Along the bottom of a cart's front, a thin sheet skirt needs backing so that a knock doesn't fold it in. On each side of the cart's middle, two welded posts present faces at 40 and 910 mm from the centre line. The skirt lies flat against the posts' front, and its lower edge is 100 mm above the floor. Besides the screws into the posts it has one M6 screw, 485 mm from the centre line and 120 mm above the floor. A pallet truck may push with 1 kN halfway between the posts. The year's need is 200.

The space between the posts is 870 mm, and the bar fills it, so both ends can be welded. With the ends taken as merely resting, 1 kN in the middle gives 217 N m. A bar 40 × 15 mm then sees 217 / 1.5 cm³ = 145 MPa, and 167 at the screw hole near its middle, inside S235's yield of 235. At 10 mm thick it would see 326 and stay bent.

The 40 mm height puts the lower edge level with the skirt's and the screw on the bar's middle line. That screw lies 10 mm outward of the bar's middle. It goes into an M6 thread in the bar itself, tapped through the skirt after welding so that the two holes agree.

Plain flat bar sawn to length is all this needs.

The part in build123d (millimetres):

```python
"""Front end rail. The origin is the bar's middle; Z points outward from the cart's centre line, and Y forward to the skirt."""

from build123d import *

LENGTH = 3500
WIDTH = 2000
BAND_W = 50
SIDE_X, END_Y = WIDTH / 2, LENGTH / 2
INNER_X, INNER_Y = SIDE_X - BAND_W, END_Y - BAND_W
BAY_Y, BAY_L = 50, 1000
SEAMS_Y = (BAY_Y - BAY_L / 2, BAY_Y + BAY_L / 2)
POST_W = 40
SEAM_POST_W = 80
RAIL, RAIL_T = 40, 15
OPENING_X = 280  # half the opening for the control box
RAILS = {  # from, to, screws
    "front side": (POST_W - INNER_Y, SEAMS_Y[0] - SEAM_POST_W / 2, (-1230, -790)),
    "middle side": (SEAMS_Y[0] + SEAM_POST_W / 2, SEAMS_Y[1] - SEAM_POST_W / 2, (BAY_Y,)),
    "rear side": (SEAMS_Y[1] + SEAM_POST_W / 2, INNER_Y - POST_W, (940, 1335)),
    "front end": (SEAM_POST_W / 2, INNER_X - POST_W, (485,)),
    "rear end": (OPENING_X + POST_W, INNER_X - POST_W, (610,)),
}
LOW = (Align.CENTER, Align.CENTER, Align.MIN)
UP = (0, 0, 1)
LEFT = (1, 0, 0)
REAR = (0, 1, 0)
FRONT = (0, -1, 0)


def at(origin, z=UP, x=None):
    """The place whose Z points along z and whose X along x."""
    return Location(Plane(origin, x_dir=x or (REAR if abs(z[0]) == 1 else LEFT), z_dir=z))


def drill(points, along, d, depth, point=False):
    """Holes from these points into the part being built; a blind one ends in the drill's point."""
    with Locations(*[at(p, along) for p in points]):
        Cylinder(d / 2, depth, align=LOW, mode=Mode.SUBTRACT)
        if point:
            with Locations((0, 0, depth)):
                Cone(d / 2, 0, 0.3 * d, align=LOW, mode=Mode.SUBTRACT)


def flat_bar(w, h, length, holes=(), d=0):
    """A bar along Z, w along X and h along Y; holes (x, z) go through h."""
    with BuildPart() as bar:
        Box(w, h, length)
        if holes:
            drill([(x, h / 2, z) for x, z in holes], FRONT, d, h)
    return bar.part


def rail_holes(name):
    start, end, screws = RAILS[name]
    return [(0, s - (start + end) / 2) for s in screws]


name = "front end"

result = flat_bar(RAIL, RAIL_T, RAILS[name][1] - RAILS[name][0], rail_holes(name), 6)
```
